- Anchors the forefoot strap at one side of an ankle trainer's footplate.
- It is held on the end of a 12.7 mm square bar under the plate, by an M5 thread in the bar's middle. Measure from that thread. The padded top of the plate is 16 mm above it.
- The strap is 38 wide and 3 thick, and is threaded round its anchor by hand. It should be held about 36 mm up and 10 mm outside the bar's end.
- The strap's plane leans 18 degrees toward the toes.
- The strap pulls 82 mm from the ankle's axis. At the drive's peak of 52 N m its two sides hold the forefoot down with 320 N each. The strap leaves inward, 39 degrees above the plate, so it pulls with 510 N.
- Other parts pass close by: stay within 22 mm of the bar's end.
- Bare skin and disinfectant; 200 a year.

The strap pulls inward, well above the only fixing, so the part is a bent lever and strength decides the steel. Just above the bar the leg is 24 mm wide and 2.28 thick; 510 N bends it to about 700 MPa. The worst place is higher, at the foot of the inner opening, 27 mm up: only two strips 4 mm wide are left there, and they reach about 930 MPa. Annealed stainless would fold. I take 420 sheet, which can be bent soft, then hardened to about 50 HRC, and still resists disinfectant. It then yields at about 1300 MPa, 1.4 times the worst stress.

One flat blank, laser cut, is bent once through 90 degrees. The leg widens from a 14 mm eye to 48 mm; the frame reaches 21 mm outward. Its openings are 40 wide, 2 more than the strap. The strap goes round a 4 mm middle bar, 10 mm out. The inner opening runs on round the bend, which leaves room for the doubled strap.

A single M5 screw holds the eye, so the loop can be set at the strap's 18 degree lean before it is tightened. Corners are rounded and the part is polished, for skin.

The part in CadQuery (millimetres):

```python
"""Toe loop."""

import math

import cadquery as cq

CLEAR = {3: 3.4, 4: 4.5, 5: 5.5, 6: 6.6, 8: 8.5, 10: 11}
TOE_LUG = {"x": 62, "span": 120, "leg": 35, "lean": 18}
LOOP_T, LOOP_BEND, LOOP_W, LOOP_OUT, LOOP_BAR, LOOP_BAR_W, LOOP_SLOT, LOOP_WINDOW, LOOP_EYE, LOOP_R, LOOP_CORNER = 2.28, 3.5, 48, 21, 10, 4, 5.5, 8, 7, 4, 1
FOOT_STRAP_W = 38
STRAP_PLAY = 2


def loop_leg(lug):
    """Outline of a strap loop's leg, with its eye at the origin, up to where the bend starts."""
    top = lug["leg"] - LOOP_BEND
    shoulder = top - LOOP_WINDOW - 2
    return (
        cq.Workplane("XZ")
        .moveTo(-LOOP_EYE, 0)
        .threePointArc((0, -LOOP_EYE), (LOOP_EYE, 0))
        .lineTo(LOOP_W / 2, shoulder)
        .lineTo(LOOP_W / 2, top)
        .lineTo(-LOOP_W / 2, top)
        .lineTo(-LOOP_W / 2, shoulder)
        .close()
        .moveTo(0, 0)
        .circle(CLEAR[5] / 2)
    )


LOOP_OPEN = (FOOT_STRAP_W + STRAP_PLAY) / 2
lug = TOE_LUG

high = lug["leg"]
top = high - LOOP_BEND
outer = LOOP_BEND + LOOP_T
c45 = math.sqrt(0.5)

shoulder = top - LOOP_WINDOW - 2
leg = (
    loop_leg(lug)
    .extrude(-LOOP_T)
    .edges("|Y")
    .edges(cq.selectors.BoxSelector((-LOOP_W, -1, shoulder - 1), (LOOP_W, LOOP_T + 1, shoulder + 1)))
    .fillet(6)
)
flange = (
    cq.Workplane("YZ")
    .moveTo(0, top)
    .threePointArc((outer - outer * c45, top + outer * c45), (outer, high + LOOP_T))
    .lineTo(LOOP_OUT, high + LOOP_T)
    .lineTo(LOOP_OUT, high)
    .lineTo(outer, high)
    .threePointArc((outer - LOOP_BEND * c45, top + LOOP_BEND * c45), (LOOP_T, top))
    .close()
    .extrude(LOOP_W / 2, both=True)
    .edges("|Z and >Y")
    .fillet(LOOP_R)
)
loop = leg.union(flange)

window = (
    cq.Workplane("XZ")
    .center(0, high - LOOP_WINDOW / 2)
    .rect(2 * LOOP_OPEN, LOOP_WINDOW)
    .extrude(-LOOP_T)
    .edges("|Y")
    .fillet(LOOP_CORNER)
)
loop = loop.cut(window)
for y0, y1 in ((-LOOP_BEND, LOOP_BAR - LOOP_BAR_W / 2), (LOOP_BAR + LOOP_BAR_W / 2, LOOP_BAR + LOOP_BAR_W / 2 + LOOP_SLOT)):
    slot = (
        cq.Workplane("XY", origin=(0, (y0 + y1) / 2, high + LOOP_T))
        .rect(2 * LOOP_OPEN, y1 - y0)
        .extrude(-LOOP_T - LOOP_BEND)
        .edges("|Z")
        .fillet(LOOP_CORNER)
    )
    loop = loop.cut(slot)

result = loop
```
